- Fixes the height of an inner pipe in a pool cleaner's valve unit when an outer pipe is screwed down over it.
- Datum: top of three ledges, each 57 degrees wide, 120 degrees apart, reaching in to 32.4 mm diameter; up positive.
- Inner pipe: 28 mm, with two ribs 29 mm across at +4 and +8, crests 1.2 wide, flanks at 30 degrees.
- Outer pipe: its mouth is a cone, 38 mm at +4 to 35.3 at +6.65, then a bore that narrows slowly. It presses down with 190 N.
- Thread teeth above leave 39.9 mm to pass.
- Water must flow past outside the ring: 130 mm² or more.
- The owner removes it by hand once the outer pipe is off; the housing's rim is at +21.
- Chlorinated water; 40,000 yearly.

A closed ring would have to stretch by 0.8 mm over the ribs and couldn't close in under the cone, so this one is split by 2.4 mm. It is moulded in acetal, which springs well and slides on the cone.

Inside, a tooth drops between the two ribs and matches their 30 degree flanks. The cone presses the ring down on the ledges and inward on the pipe at once.

The body is a sleeve 12 mm long and 32 mm across. Seven fins, 2 mm thick, reach out to the cone and the ledges, and about 155 mm² stays open between them. They stand 55 degrees apart, closer across the split, so each 57 degree ledge always has at least one fin on it.

Three ears rise to +31, 10 mm over the housing's rim, where fingers can pull them. Two stand beside the split and one opposite. The ears stay within 33.4 mm, inside the outer pipe's bore.

CAD program (CadQuery, mm):

```python
"""Compression ring. A split collet on the inner body's ledges: the outer pipe's cone wedges its tooth between the inner pipe's ribs, and suction passes between its fins.
With the outer pipe off, it is drawn over the ribs' ramps by its three ears"""

import math
import cadquery as cq

DRAFT = 0.6
NIP = 0.03
EAR_W = 5
CONE_S, CONE_R, CONE_END_R, CONE_ANGLE = 139, 19, 17.65, 27
INNER_R = 14
TOOTH_S, RIB_PITCH, RIB_CREST, RIB_R, RAMP = 141, 4, 1.2, 14.5, 30
WEDGE_S, WEDGE_L, WEDGE_R, WEDGE_SPLIT, WEDGE_EAR_S, WEDGE_EAR_R = 135, 12, 16, 2.4, 166, 16.7
WEDGE_FINS, WEDGE_FIN_PITCH, WEDGE_FIN_T, WEDGE_FIN_R = 7, 55, 2, 19.3
TAN_DRAFT = math.tan(math.radians(DRAFT))


def tan(degrees):
    return math.tan(math.radians(degrees))


def drafted(r, length):
    """The radius that a core of radius r has grown to after that length."""
    return r + length * TAN_DRAFT


def rib_flank(r):
    """How far from the middle of the groove between the inner pipe's two ribs their ramps lie at the radius r."""
    return (RIB_PITCH - RIB_CREST) / 2 - (RIB_R - r) / tan(RAMP)


def turned(points):
    """The profile through the points (r, z), revolved about Z."""
    return cq.Workplane("XZ").polyline(points).close().revolve(360, (0, 0, 0), (0, 1, 0))


def blade(thick, height, reach):
    """A drafted upright slab on +X, so thick at its foot."""
    top = drafted(thick / 2, -height)
    return (
        cq.Workplane("YZ")
        .polyline([(-thick / 2, 0), (thick / 2, 0), (top, height), (-top, height)])
        .close()
        .extrude(reach)
    )


def split_gap(wide, height, reach):
    """The drafted gap of a split ring, on -Y."""
    top = drafted(wide / 2, height)
    return (
        cq.Workplane("XZ")
        .polyline([(-wide / 2, 0), (wide / 2, 0), (top, height), (-top, height)])
        .close()
        .extrude(reach)
    )


def on_cone(r):
    return (r, CONE_S - WEDGE_S + (CONE_R + NIP - r) / tan(CONE_ANGLE))


tooth, bore, ear_h = TOOTH_S - WEDGE_S, RIB_R + 0.1, WEDGE_EAR_S - WEDGE_S
angles = [90 + (k - WEDGE_FINS // 2) * WEDGE_FIN_PITCH for k in range(WEDGE_FINS)]

fin = turned(
    [(bore + 0.5, 0), (WEDGE_FIN_R + 0.05, 0), on_cone(WEDGE_FIN_R), on_cone(CONE_END_R - 0.4), (WEDGE_R, WEDGE_L), (bore + 0.5, WEDGE_L)]
).intersect(blade(WEDGE_FIN_T, WEDGE_L, CONE_R + 1))

grip = drafted(WEDGE_EAR_R, -ear_h)
ear = turned(
    [(bore + 0.3, 0), (WEDGE_EAR_R, 0), (grip, ear_h - 0.4), (grip - 0.4, ear_h), (drafted(bore + 0.3, ear_h), ear_h)]
).intersect(blade(EAR_W, ear_h, CONE_R))

flanks = [(r, tooth + way * rib_flank(r + NIP / 2)) for r, way in ((bore, 1), (INNER_R + 0.1, 1), (INNER_R + 0.1, -1), (bore, -1))]
ring = turned(
    [(bore + 0.05, 0.6), (bore + 0.4, 0), (WEDGE_R, 0), (drafted(WEDGE_R, -WEDGE_L), WEDGE_L), (bore + 0.05, WEDGE_L), *flanks]
).cut(split_gap(WEDGE_SPLIT, WEDGE_L, CONE_R))
for angle in angles:
    ring = ring.union(fin.rotate((0, 0, 0), (0, 0, 1), angle))
for angle in angles[::WEDGE_FINS // 2]:
    ring = ring.union(ear.rotate((0, 0, 0), (0, 0, 1), angle))

result = ring
```
